- Links a servo arm to the clevis that moves a control surface on a small aircraft.
- Servo arm: 1.6 mm thick. Its hole is 1.25 mm at the waist and flared to both faces. The arm swings 45° each way.
- Clevis: 14 mm long, with an M1.2 thread over its rear 5.5 mm. Its pin lies 8.5 mm ahead of that thread.
- Hole to clevis pin: 48.4 mm. The clevis runs in a plane 2 mm to one side of the arm's mid-plane.
- Force when the servo stalls: 20 N push or pull near neutral, up to 31 N at full throw.
- Neutral must be adjustable by turning the clevis.
- Wet grass, no maintenance.
- 20,000 a year.

A Z-bend holds the rod in the arm with no extra piece: the wire is threaded through the hole and cannot fall out. The two legs lie 4 mm apart. With 1.2 mm bend radii that leaves 1.6 mm of straight wire, just the arm's thickness. The long leg then runs 2 mm off the arm's mid-plane, in line with the clevis.

Wire of 1.2 mm fits the hole with 0.05 mm of play. Pinned over 48.4 mm it buckles near 80 N, 2.6 times the highest stall force. The 2 mm offset bends it by 62 N mm, or about 370 MPa, which spring-hard 301 carries easily. Stainless also needs no coating in wet grass.

The long leg measures 38.9 mm from the crank and ends 1 mm short of the clevis's throat. Its last 7 mm are threaded M1.2, of which 4.5 mm are engaged, so there is thread left for setting neutral.

The part in FreeCAD (millimetres):

```python
"""Pushrod. The crank of its Z-bend lies along x through the origin; the rod runs aft."""

import math
import FreeCAD as App
import Part
from FreeCAD import Vector

SERVO_AT = (179.2, 152, 6.1)
ARM_Z = 9.5
ARM_HOLE = 7.5
ROD_D, ROD_CRANK, ROD_BEND, ROD_TAIL = 1.2, 2, 1.2, 3.5
ROD_X = SERVO_AT[0] + ARM_Z - ROD_CRANK
HORN_AT = (ROD_X, 208.5, 5.3)
HORN_TILT = -5.5
HORN_PIN = (-9.7, 12.8)
CLEVIS_THROAT = 8.5

HORN_PLACE = App.Placement(Vector(*HORN_AT), App.Rotation(Vector(1, 0, 0), HORN_TILT))
ARM_POINT = Vector(*SERVO_AT) + Vector(ARM_Z, 0, ARM_HOLE)
PIN_POINT = HORN_PLACE.multVec(Vector(0, *HORN_PIN))
ROD_REACH = math.hypot(PIN_POINT.y - ARM_POINT.y, PIN_POINT.z - ARM_POINT.z)
ROD_LENGTH = round(ROD_REACH - CLEVIS_THROAT - 1, 1)

bend_x = ROD_CRANK - ROD_BEND
mid = ROD_BEND * math.sqrt(0.5)

tail_end = Vector(ROD_CRANK, -ROD_TAIL, 0)
tail_bend = Vector(ROD_CRANK, -ROD_BEND, 0)
tail_mid = Vector(bend_x + mid, -ROD_BEND + mid, 0)
crank_start = Vector(bend_x, 0, 0)
crank_end = Vector(-bend_x, 0, 0)
rod_mid = Vector(-bend_x - mid, ROD_BEND - mid, 0)
rod_bend = Vector(-ROD_CRANK, ROD_BEND, 0)
rod_end = Vector(-ROD_CRANK, ROD_LENGTH, 0)

path = Part.Wire([
    Part.LineSegment(tail_end, tail_bend).toShape(),
    Part.Arc(tail_bend, tail_mid, crank_start).toShape(),
    Part.LineSegment(crank_start, crank_end).toShape(),
    Part.Arc(crank_end, rod_mid, rod_bend).toShape(),
    Part.LineSegment(rod_bend, rod_end).toShape(),
])
profile = Part.Wire([Part.Circle(tail_end, Vector(0, 1, 0), ROD_D / 2).toShape()])
rod = path.makePipeShell([profile], True, False)

result = rod
Part.show(result)
```
